Design the moving plate that joins a gripper to its rail and air cylinder. Positions are from the gripper's centre, to the right and to the rear. The gripper covers 84 mm across, from 22 mm in front to 28 mm behind; it needs M4 threads at ±30, 10 mm and 4 mm dowels at ±15, 18 mm. Below run two rail blocks, 27 mm wide, centred at 54, 76.5 and 54, 126.5 mm, with M3 holes on a 20 mm square. The cylinder's slider has M4 holes at 15 ±9.5, 101.5 ±17.5 mm, and a stop dog at -11, 101.5 ±8 mm. A 1 kg drive hangs 121 mm in front and 1 kg of gripper 60 mm in front, while the axis accelerates upwards at 8 m/s². Static must drain to an M4 earth screw. The clean-room machines take 20 a year.

The overhung load decides the section between gripper and blocks. At the earth screw, 45 mm behind the centre, the moment is about 4.8 N·m. A plate 7 mm thick and 87 mm wide sees some 7 MPa there, so 7 mm is ample and keeps the moving mass low.

The gripper's threads are 12 mm deep and its dowels 8 mm, which 7 mm can't hold. So the plate rises to 20 mm under the gripper only. Behind that it narrows to the width that the dog, slider and blocks need, and ends at 150 mm. The step's inner corner has a 6.5 mm radius for the cutter.

It is milled from 6061-T6 plate. Nickel plating, unlike anodising, conducts, so charge on the slide reaches the M4 earth thread.

The part in FreeCAD (millimetres):

```python
"""Y slide."""

import FreeCAD as App
import Part
from FreeCAD import Vector


def row(count, pitch, middle=0):
    return [middle + (k - (count - 1) / 2) * pitch for k in range(count)]


def pair(apart, middle=0):
    return row(2, apart, middle)


def grid(firsts, seconds):
    return [(a, b) for b in seconds for a in firsts]


PITCH = {3: 0.5, 4: 0.7, 5: 0.8, 6: 1, 8: 1.25, 12: 1.75}
TAP_DRILL = {3: 2.5, 4: 3.3, 5: 4.2, 6: 5, 8: 6.8, 12: 10.2}
CLEARANCE = {3: 3.4, 4: 4.5, 5: 5.5, 6: 6.6, 8: 9}
Y_TRAVEL = 203
GUIDE_12 = dict(w=12, h=8, hole=3.5, bore=6, seat=3.5, wide=27, high=13, under=3, long=45.4, steel=32.4, holes=grid(pair(20), pair(20)), screw=3, deep=3.5)
INSIDE_R = 6.5
Y_RAIL_X = 54
Y_BLOCKS = pair(50, Y_TRAVEL / 2)
CYLINDER_X = 15
SLIDER_HOLES = grid(pair(19), pair(35))
DOG_X = -11
DOG_HOLES = pair(16)
SLIDE_T, SLIDE_PAD, SLIDE_LEFT, SLIDE_RIGHT, SLIDE_REAR, SLIDE_EARTH = 7, 20, -19, 68, 150, (DOG_X, 45)
SLIDE_BLOCK_HOLES = [(Y_RAIL_X + a, y + b) for y in Y_BLOCKS for a, b in GUIDE_12["holes"]]
SLIDE_SLIDER_HOLES = [(CYLINDER_X + a, Y_TRAVEL / 2 + b) for a, b in SLIDER_HOLES]
SLIDE_DOG_HOLES = [(DOG_X, Y_TRAVEL / 2 + b) for b in DOG_HOLES]
GRIPPER_W = 84
GRIPPER_FRONT = -22
GRIPPER_REAR = 28
GRIPPER_HOLES = grid(pair(60), [10])
GRIPPER_PINS = grid(pair(30), [18])


def pad(x0, x1, y0, y1, z0, z1):
    return Part.makeBox(x1 - x0, y1 - y0, z1 - z0, Vector(x0, y0, z0))


def upright(shape, x, y):
    """The vertical edges of the shape at x, y."""
    return [
        e for e in shape.Edges
        if all(abs(v.X - x) < 1e-4 and abs(v.Y - y) < 1e-4 for v in e.Vertexes)
    ]


def drilled(shape, level, points, d, depth):
    """Holes that go down from the given level."""
    return shape.cut([Part.makeCylinder(d / 2, depth, Vector(x, y, level - depth)) for x, y in points])


def tapped(shape, level, points, size, depth, through=False):
    """A blind thread is drilled three pitches deeper."""
    shape = drilled(shape, level, points, size, depth)
    if not through:
        shape = drilled(shape, level, points, TAP_DRILL[size], depth + 3 * PITCH[size])
    return shape


slide = pad(SLIDE_LEFT, SLIDE_RIGHT, GRIPPER_FRONT, SLIDE_REAR, 0, SLIDE_T)
slide = slide.fuse(pad(*pair(GRIPPER_W), GRIPPER_FRONT, GRIPPER_REAR, 0, SLIDE_T)).removeSplitter()
slide = slide.makeFillet(INSIDE_R, upright(slide, SLIDE_LEFT, GRIPPER_REAR))
slide = slide.makeFillet(3, upright(slide, SLIDE_LEFT, SLIDE_REAR) + upright(slide, SLIDE_RIGHT, SLIDE_REAR))
slide = slide.fuse(pad(*pair(GRIPPER_W), GRIPPER_FRONT, GRIPPER_REAR, SLIDE_T, SLIDE_PAD)).removeSplitter()
slide = drilled(slide, SLIDE_T, SLIDE_BLOCK_HOLES, CLEARANCE[3], SLIDE_T)
slide = drilled(slide, SLIDE_T, SLIDE_SLIDER_HOLES + SLIDE_DOG_HOLES, CLEARANCE[4], SLIDE_T)
slide = tapped(slide, SLIDE_T, [SLIDE_EARTH], 4, SLIDE_T, through=True)
slide = tapped(slide, SLIDE_PAD, GRIPPER_HOLES, 4, 12)
slide = drilled(slide, SLIDE_PAD, GRIPPER_PINS, 4, 8)

result = slide
Part.show(result)
```
